Two shafts cross a board conveyor from the motor side to the rear wall. One drives the belts, the other the board clamp, and I want the same part for both: 300 a year.

All positions run from the motor end, x = 0.
- A coupling with an 8 mm bore covers the first 13 mm. Its M4 set screw presses at x = 8.5. On the clamp's shaft a second M4 screw, whose head trips the clamp's switches, presses at the same x, a quarter turn round.
- A driven hub on the front rail starts at x = 24.
- A second hub, on the moving rail, must be driven anywhere between x = 66 and x = 667 and slide freely while the lane's width changes. Both hubs run in bearings in their rails.
- The rear wall holds an 8 x 22 x 7 mm ball bearing at x = 696 to 703.

The clamp's motor gives 2 N m, 4 at peak; its rear hub takes about 0.6 N m. Dry and indoors; no oil near the boards.

The second hub must slide and still be driven over 600 mm. A round shaft would need a keyway of that length. Bright 10 mm square bar in C45 drives on its own faces as it is bought, so I only saw it and machine the ends, then blacken it and seal it with a wax that dries hard. The black alone hardly stops rust, and oil is barred. The rear journal is degreased before it is bonded.

The shaft is 704 mm long. A journal of 8 mm is turned at each end in a square collet, which keeps both on the bar's axis. The square runs from x = 18 to 696, so it is full under both hubs and stops against the rear bearing. Its corners, 14.1 mm across, would reach 0.8 mm past the 12.5 mm inner ring there and could rub on the parts of the bearing that stand still, so its last 1 mm is turned down to 11 mm across the corners and bears on the inner ring alone. The rear journal is 0.03 mm under size for retaining compound.

For the set screw I mill a flat 12 mm long and 0.5 deep, so its burr can't jam the coupling. The clamp's second screw would raise such a burr on the round journal, so it has a second flat of the same size, on the program's -y side; the belts' shaft leaves it unused. On its flat that screw goes in 0.5 mm deeper than on the round, and I ask the clamp's designer to set the switches 0.5 mm nearer to its head.

At 4 N m an 8 mm journal sees 16T/πd³ = 40 MPa, about a third more at the flats. The rear hub's 0.6 N m twists the square by about 0.2° at the widest lane.

CAD program (build123d, mm):

```python
"""Square shaft, drawn along z from its motor end: the brief's x is z here. FIXED_FACE, WALL_FACE and SHAFT_FRONT are measured from the machine's front."""

from functools import cache
from build123d import *

FIXED_FACE = 307
RAIL_T = 12
WALL_FACE = 964
SQUARE = 10
JOURNAL = 8
MOUNT_L = 45


def pair(half, middle=0):
    return middle - half, middle + half


def block(x, y, z, mode=Mode.ADD):
    with Locations((sum(x) / 2, sum(y) / 2, sum(z) / 2)):
        Box(abs(x[1] - x[0]), abs(y[1] - y[0]), abs(z[1] - z[0]), mode=mode)


def turned(*points, mode=Mode.ADD):
    """A body of revolution about z from the corners (radius, z) of its half section."""
    with BuildSketch(Plane.XZ) as half:
        Polygon(*points, align=None)
    revolve(half.sketch, Axis.Z, mode=mode)


BEARINGS = {624: (4, 6.9, 13, 5), 608: (8, 12.5, 22, 7), 6804: (20, 23.8, 32, 7)}  # bore, inner ring, outside, width
BOND_GAP = 0.03
FLAT = 0.5
FLAT_L = 12
SHOULDER_D, SHOULDER_L = 11, 1  # the square's rear end, turned down to touch only the bearing's inner ring
SHAFT_FRONT = FIXED_FACE - RAIL_T - MOUNT_L + 23  # where the driven shafts end, 2 short of the motors'
SQUARE_FROM, SHAFT_SPAN = FIXED_FACE - RAIL_T - 4 - SHAFT_FRONT, WALL_FACE - SHAFT_FRONT
SQUARE_TO = SHAFT_SPAN + RAIL_T - BEARINGS[608][3]


def shaft_flat(start, side=-1):
    block((side * (JOURNAL / 2 - FLAT), side * JOURNAL), pair(JOURNAL), (start, start + FLAT_L), Mode.SUBTRACT)


def journal(start, end, lead, r=JOURNAL / 2):
    """A round end of a shaft, with its lead-in at start (-1) or at end (1)."""
    turned(*([(0, start), (r, start), (r, end - 0.5), (r - 0.5, end), (0, end)] if lead > 0 else [(0, start), (r - 0.5, start), (r, start + 0.5), (r, end), (0, end)]))


@cache
def make_square_shaft():
    with BuildPart() as shaft:
        block(pair(SQUARE / 2), pair(SQUARE / 2), (SQUARE_FROM, SQUARE_TO))
        turned((SHOULDER_D / 2, SQUARE_TO - SHOULDER_L), (SQUARE, SQUARE_TO - SHOULDER_L), (SQUARE, SQUARE_TO), (SHOULDER_D / 2, SQUARE_TO), mode=Mode.SUBTRACT)
        journal(0, SQUARE_FROM, -1)
        journal(SQUARE_TO, SHAFT_SPAN + RAIL_T + 1, 1, (JOURNAL - BOND_GAP) / 2)
        shaft_flat(0)
        block(pair(JOURNAL), (-JOURNAL, FLAT - JOURNAL / 2), (0, FLAT_L), Mode.SUBTRACT)  # a second flat, for the screw that trips the clamp's switches
    return shaft.part


result = make_square_shaft()
```
